Design the moving bolt that holds one end of a server bezel in its rack ear. Annual quantity: 100,000.

Coordinates in mm: x outward from the seam between frame and end cap, y from the centre line.

- The ear takes two flat pins, 2 wide and 1.5 thick, at y = ±18. At rest they must reach x = 34.5.
- The cap's end wall, x = 26.5 to 29.5, has a slot for each pin. Springs hold the bolt against the wall's inner face with 4.3 N.
- A finger button sits on the bolt at x = -2, with two 2.2 posts at y = ±6. It draws the bolt inward by 5.5 against up to 11.6 N.
- Beyond x = 5 a finger window, 22.8 high and centred, must stay clear.

A 100 N pull on the bezel loads the two pins across their thickness. The pins must find their holes easily.

Both pins have to move together, so they are the ends of one flat piece: a yoke under the button and two arms that pass either side of the finger window.

It is blanked from hard 301 stainless strip. The 1.5 mm strip is itself the pin thickness, so nothing needs bending or machining. With 50 N at the tip of a pin, the stress is 50 x 5 / (2 x 1.5² / 6) = 333 MPa, and it doubles if one pin takes the whole pull. Hard strip can carry that.

The arms are 2.8 mm wide where they slant and 4.5 mm at the end wall, where they step down to the 2 mm pins. The step rests on the end wall and sets how far the pins stand out. Pin tips have 0.9 mm radii to find the holes. All the other corners have 0.6 mm radii: a sharp corner at a pin's root can start a crack in hard strip, and sharp corners on the punch chip. The slots in the end wall are 0.6 mm wider on the side of the step, to clear the radius at the root. Two 2.3 mm holes take the button's posts as rivets.

The model, in FreeCAD:

```python
"""Latch slider."""

from math import radians, tan
import FreeCAD as App
import Part
from FreeCAD import Vector

PIN_W, PIN_T, PIN_Y, PIN_Z = 2, 1.5, 18, 1.6
LATCH_PIN_OUT = 5
LATCH_TIP_R = 0.9
CUT_R = 0.6
LATCH_SEAT = 3
CAP_L = 29.5
CORE_DRAFT = 2
PLATE_X = -2
YOKE_W = 7
YOKE_Y = 10.5
ARM_W = 4.5
ARM_SWEEP = 24
RIVET_Y = 6
RIVET_HOLE = 2.3
PIN_FRONT = PIN_Z + PIN_T / 2
SIDES = (1, -1)


def lean(height, angle):
    return height * tan(radians(angle))


def slider_outline():
    """A yoke and two arms that end in the latch pins; the arms' shoulders rest on the cap's end wall."""
    back, front, outer = PLATE_X - YOKE_W / 2, PLATE_X + YOKE_W / 2, PIN_Y + PIN_W / 2
    stop, tip = CAP_L - LATCH_SEAT - lean(PIN_FRONT, CORE_DRAFT), CAP_L + LATCH_PIN_OUT
    half = [(back, YOKE_Y), (back + lean(outer - YOKE_Y, 90 - ARM_SWEEP), outer), (tip, outer), (tip, outer - PIN_W), (stop, outer - PIN_W),
            (stop, outer - ARM_W), (front + lean(outer - ARM_W - YOKE_Y, 90 - ARM_SWEEP), outer - ARM_W), (front, YOKE_Y)]
    return [*((x, -y) for x, y in half), *half[::-1]]


def upright_edges(shape, at_tip):
    """The edges along Z, either those at the pins' tips or all the others."""
    tip = CAP_L + LATCH_PIN_OUT
    upright = [e for e in shape.Edges if e.BoundBox.ZLength > PIN_T / 2]
    return [e for e in upright if (abs(e.CenterOfMass.x - tip) < 0.001) == at_tip]


points = [Vector(x, y, 0) for x, y in slider_outline()]
slider = Part.Face(Part.makePolygon(points + points[:1])).extrude(Vector(0, 0, PIN_T))
slider = slider.makeFillet(CUT_R, upright_edges(slider, False))
slider = slider.makeFillet(LATCH_TIP_R, upright_edges(slider, True))

rivet_holes = [Part.makeCylinder(RIVET_HOLE / 2, PIN_T, Vector(PLATE_X, side * RIVET_Y, 0)) for side in SIDES]

result = slider.cut(rivet_holes)
Part.show(result)
```
